The root of a robot hand holds palm, thumb and a small board on the wrist flange. Datum: flange centre, z to the fingers, x to the thumb side, y to the back. The 62 mm flange takes four M3, 34 mm apart in x and 18 in y, and has a 10.2 mm bore. The palm's shells end at z 7 in an oval from x -36 to 39 and y -37 to 40. An aluminium plate with the fingers has its front at y 23 and four M3 at x -9 and 21, z 12 and 27. The thumb's two frames rest at z 17.5, with 2.2 mm screws from below at (13.4, -24.3), (28.4, -18.8) and (9.5, 9.9); its servos hang between them to z 9. A 22 x 30 mm board at z 10 is screwed at (-22, -11.5) and (-7, 11.5). A board's plug passes through a 14 x 7.5 mm slot at (2, 33). The hand lifts 0.5 kg, 100 mm out. 150 a year.

So many faces at different heights in one light part, 150 times a year, call for printing; it is ABS, built up from the flange.

A 50 mm boss, 5 mm high and with a 10 mm spigot, meets the flange, and four inserts take its screws. On it a 2 mm floor follows the palm's oval and closes it.

Two stands rise to z 17.5 under the thumb's frames, cut clear round the servos. About 3 mm of plastic lies over each screw head.

For the finger plate a wall stands with its face at y 23, 5.4 mm thick and 7 at its foot, with an insert for each M3. The load tips it by 4.9 x 0.1 = 0.5 N m, so a block ties its foot to the thumb's stand. Two 5 mm posts carry the board.

The part in FreeCAD (millimetres):

```python
"""Wrist interface."""

import math
import FreeCAD as App
import Part
from FreeCAD import Vector

GAP = 0.5  # under the servos, and between the wall's foot and the thumb's frame
SEAM = 0.2
INSERT_D = 4
INSERT_L = 5
TAP_PILOT, TAP_CLEAR, TAP_HEAD = 1.85, 2.4, 4.8  # for 2.2 tapping screws
FAR = 120  # a cut that runs right out of a piece
WAY_W, WAY_L = 7.5, 14  # passes a board's plug
SPIGOT_D, SPIGOT_H = 10, 1.5
FLANGE_HOLES = (34, 18)
THUMB_AT = (24, -30, 30)
THUMB_ANGLE = 20
PALM_ROWS = [(7, -36, 39, -37, 3), (32, -50, 43, -27, 3.6), (57, -58, 45, -16, 5), (83, -60, 45, -10.5, 6), (109, -60, 45, -9, 6)]  # z, left, right, front, fullness
PALM_BACK = 40
PALM_MID = 16
PLATE_Y, PLATE_T = 23, 3.04  # front and thickness of the fingers' aluminium plate; as much plastic lies over the thumb's screw heads
PLATE_SCREWS, PLATE_WALL, PLATE_FOOT = [(x, z) for x in (-9, 21) for z in (12, 27)], 5.4, 7
INTERFACE_D, INTERFACE_H, FLOOR_T, HAND_WAY = 50, 5, 2, (2, 33)
HUB_BOARD_AT = (-14.5, 0, 10)
HUB_BOARD_HOLES = [(-7.5, -11.5), (7.5, 11.5)]
FRAME_Y = 4.5
FRAME_T = 8
FRAME_W = 24
FRAME_END = -46
SERVO_X = 6.1
SERVO_FROM = -38.6
SERVO_TO = -15.4
SERVO_H = 21
FRAME_SCREWS = [(-8, -9), (8, -9), (0, -42.5)]


def polar(r, angle):
    return r * math.cos(math.radians(angle)), r * math.sin(math.radians(angle))


def corners(w, h):
    return [(i * w / 2, j * h / 2) for i in (-1, 1) for j in (-1, 1)]


def boss(axis, d, a, b, at=((0, 0),)):
    """Cylinders along the axis from a to b."""
    if axis == "y":
        return [Part.makeCylinder(d / 2, b - a, Vector(x, a, z), Vector(0, 1, 0)) for x, z in at]
    return [Part.makeCylinder(d / 2, b - a, Vector(x, y, a)) for x, y in at]


def block(x, y, z):
    return Part.makeBox(x[1] - x[0], y[1] - y[0], z[1] - z[0], Vector(x[0], y[0], z[0]))


def way(at, a, b):
    """A slot along x for the harness and its plug."""
    (x, y), half = at, WAY_L / 2
    slot = block((x - half, x + half), (y - WAY_W / 2, y + WAY_W / 2), (a, b))
    upright = [e for e in slot.Edges if abs(e.CenterOfMass.z - (a + b) / 2) < 0.01]
    return slot.makeFillet(1.5, upright)


def oval(z, x0, x1, y0, y1, n, n_back=None, mid=None):
    """A section at height z: n = 2 is an ellipse, 6 nearly square; n_back holds beyond the widest line."""
    mid = (y0 + y1) / 2 if mid is None else mid
    points = []
    for k in range(32):
        c, s = polar(1, 360 * k / 32)
        power = n_back if n_back and s > 0 else n
        r = (abs(c) ** power + abs(s) ** power) ** (-1 / power)
        points.append(Vector((x0 + x1) / 2 + (x1 - x0) / 2 * r * c, mid + (y1 - mid if s > 0 else mid - y0) * r * s, z))
    curve = Part.BSplineCurve()
    curve.interpolate(Points=points, PeriodicFlag=True, Parameters=[float(k) for k in range(33)])
    return Part.Wire([curve.toShape()])


def both(half):
    return -half, half


THUMB = App.Placement(
    Vector(*THUMB_AT),
    App.Rotation(Vector(*polar(-1, THUMB_ANGLE), 0), Vector(0, 0, -1), Vector(*polar(1, THUMB_ANGLE - 90), 0), "ZXY"),
).toMatrix()
FLOOR_TOP = INTERFACE_H + FLOOR_T
FRAME_BACK = FRAME_Y + FRAME_T


def palm_section(row, less, z=None):
    height, left, right, front, n = row
    return oval(height if z is None else z, left + less, right - less, front + less, PALM_BACK - less, n, 5, PALM_MID)


floor, (hx, hy, hz) = THUMB_AT[2] - INTERFACE_H - 1, HUB_BOARD_AT
posts = [(hx + x, hy + y) for x, y in HUB_BOARD_HOLES]

# under the thumb's two frames
corner = [(-FAR, -5), (-FAR, -13.5), (-FRAME_W / 2, -9), (-8, -5), (-FAR, -5)]
corner = Part.Face(Part.makePolygon([Vector(x, 0, z) for x, z in corner])).extrude(Vector(0, FAR, 0))
stands = [
    block(both(FRAME_W / 2), (FRAME_BACK, floor), (SERVO_TO + SEAM, -5)).cut(corner),
    block(both(FRAME_W / 2 - 4), (FRAME_BACK, floor), (FRAME_END, SERVO_FROM - SEAM)),
]

holes = boss("y", TAP_CLEAR, 0, FAR / 2, FRAME_SCREWS)
holes += boss("y", TAP_HEAD, FRAME_BACK + PLATE_T, FAR / 2, FRAME_SCREWS)
holes.append(block(both(2 * SERVO_X + SEAM), (0, SERVO_H + GAP), (SERVO_FROM - SEAM, SERVO_TO + SEAM)))

p = Part.Face(palm_section(PALM_ROWS[0], 0, INTERFACE_H)).extrude(Vector(0, 0, FLOOR_T))
solids = boss("z", INTERFACE_D, 0, INTERFACE_H)
solids += boss("z", SPIGOT_D, -SPIGOT_H, 0)
solids += [s.transformed(THUMB) for s in stands]
(left, _), *_, (right, top) = PLATE_SCREWS  # the wall that the palm plate is screwed to, braced by the thumb's stand
wall, foot = (left - INSERT_L, right + INSERT_L), (FLOOR_TOP, THUMB_AT[2] - FRAME_BACK - GAP)
solids.append(block(wall, (PLATE_Y - PLATE_WALL, PLATE_Y), (FLOOR_TOP, top + INSERT_L)))
solids.append(block(wall, (PLATE_Y - PLATE_FOOT, PLATE_Y), foot))
solids.append(block((2, 17), (11, PLATE_Y), foot))
solids += boss("z", 5, FLOOR_TOP, hz, posts)
p = p.multiFuse(solids).removeSplitter()

cuts = boss("z", TAP_PILOT, hz - 6, hz, posts)
cuts += boss("y", INSERT_D, PLATE_Y - PLATE_FOOT, PLATE_Y, PLATE_SCREWS)
cuts += boss("z", INSERT_D, 0, FLOOR_TOP, corners(*FLANGE_HOLES))
cuts.append(way(HAND_WAY, 0, FLOOR_TOP))
cuts += [s.transformed(THUMB) for s in holes]
p = p.cut(cuts).removeSplitter()

result = p
Part.show(result)
```
